A gripper's carrier arm, 8 mm thick, stands with its foot in a shallow groove of a hub, and this part steadies it against twisting on the hub's flat, which is 13.9 mm wide and 19 mm high. Measured from the flat's lower edge, the foot passes through the part's place from 0 to 16.5 mm; above that the arm starts 3 mm out from the flat and runs on to 19 mm. A 50 N side knock on the arm acts 11.5 mm out from the flat, indoors, and 30 parts are needed a year.

The arm leaves exactly 3 mm between itself and the flat, so this is a piece of 3 mm sheet. I laser-cut it from acrylic, which can be cemented to an acrylic arm.

The knock twists the arm about the vertical with 50 × 11.5 = 575 N mm. The foot alone would bear 4 mm from its centre line, with 144 N on the edge. The plate carries the bearing out to the edge of the flat, 6.9 mm away, and the force drops to 83 N.

It is 17 mm wide and 19 mm high. A slot 8.2 mm wide, open at the bottom, goes over the foot with 0.2 mm of play; it is cut to the measured thickness of the arm's sheet. The 2.5 mm bridge above the slot lies behind the arm's upper part and keeps both legs in one piece. The outer corners are rounded by 0.5 mm.

The part in CadQuery (millimetres):

```python
"""Neck plate. Straddles the arm's foot and steadies it on the hub's face."""

import cadquery as cq

PLATE_T, ARM_T = 3, 8
HUB_H = 19
GROOVE_H = 16.5
GROOVE_PLAY = 0.2
NECK_PLATE_W = 17
LEAD_IN = 0.5
STANDING = (True, False, False)

result = (
    cq.Workplane("XY")
    .box(NECK_PLATE_W, HUB_H, PLATE_T, centered=STANDING)
    .edges("|Z")
    .fillet(LEAD_IN)
    .cut(cq.Workplane("XY").box(ARM_T + GROOVE_PLAY, GROOVE_H, PLATE_T, centered=STANDING))
)
```
